When a reagent dispenser is primed, its outlets run into a small vessel that rides on the plate carrier. The user lifts it out and empties it at a sink.

- It must hold a 40 ml prime with enough freeboard to be carried, and at least 50 ml in all.
- It stands in a pocket 83 x 51 mm, corners R3.5, 10 mm deep. The pocket's long sides run along the row of outlets. In the middle of each short side the wall is cut down to 4 mm above the pocket's floor, 30 mm wide, for fingers.
- Sixteen outlets in a row 67.5 mm long, centred on the pocket's length, lie 15 to 19 mm from its long centreline. Their tips come down to 20.7 mm above the pocket's floor and must pass freely.
- Above the pocket it may spread to 90 x 58 mm.
- Contents: water, buffers, detergent, 70% ethanol.
- Fingers must find a hold without touching the liquid.
- Yearly need: 400.

Polypropylene bears all the liquids and moulds in one simple open-and-shut tool, so this is an injection-moulded tub with an even 1.2 mm wall.

The foot is 82 x 50 mm, which drops into the pocket with 0.5 mm to spare all round. The sides lean out by 1° for release from the tool and still clear the pocket at its top edge. Height is 18 mm, 2.7 mm under the lowest tips.

Inside, about 79.9 x 47.9 x 16.8 mm gives 64 ml to the brim. A 40 ml prime stands some 10.5 mm deep and leaves about 6 mm of freeboard. The outlets stay some 5 mm inside the long wall.

A rim, 87 x 55 mm overall, runs round the top. Its underside is 6.8 mm above the carrier, and 12.8 mm above the finger openings at the short sides, so fingertips get under it there and stay dry. The bottom edges are rounded, 2.2 mm outside and 1 mm inside, so that the wall stays even and the tub wipes clean.

CAD program (CadQuery, mm):

```python
"""Priming trough."""

import cadquery as cq

DRAFT = 1
TROUGH = (82, 50)
TROUGH_H = 18
TROUGH_WALL = 1.2
TROUGH_RIM = 2.5


def trough_body(inset):
    outline = (
        cq.Sketch()
        .rect(TROUGH[0] - 2 * inset, TROUGH[1] - 2 * inset)
        .vertices()
        .fillet(4 - inset)
        .reset()
    )
    return (
        cq.Workplane("XY", origin=(0, 0, inset))
        .placeSketch(outline)
        .extrude(TROUGH_H - inset, taper=-DRAFT)
        .faces("<Z")
        .edges()
        .fillet(2.2 - inset)
    )


# a rim to lift it by
rim = (
    cq.Workplane("XY", origin=(0, 0, TROUGH_H - TROUGH_WALL))
    .rect(TROUGH[0] + 2 * TROUGH_RIM, TROUGH[1] + 2 * TROUGH_RIM)
    .extrude(TROUGH_WALL)
    .edges("|Z")
    .fillet(4 + TROUGH_RIM)
)

trough = trough_body(0).union(rim).cut(trough_body(TROUGH_WALL))

result = trough
```
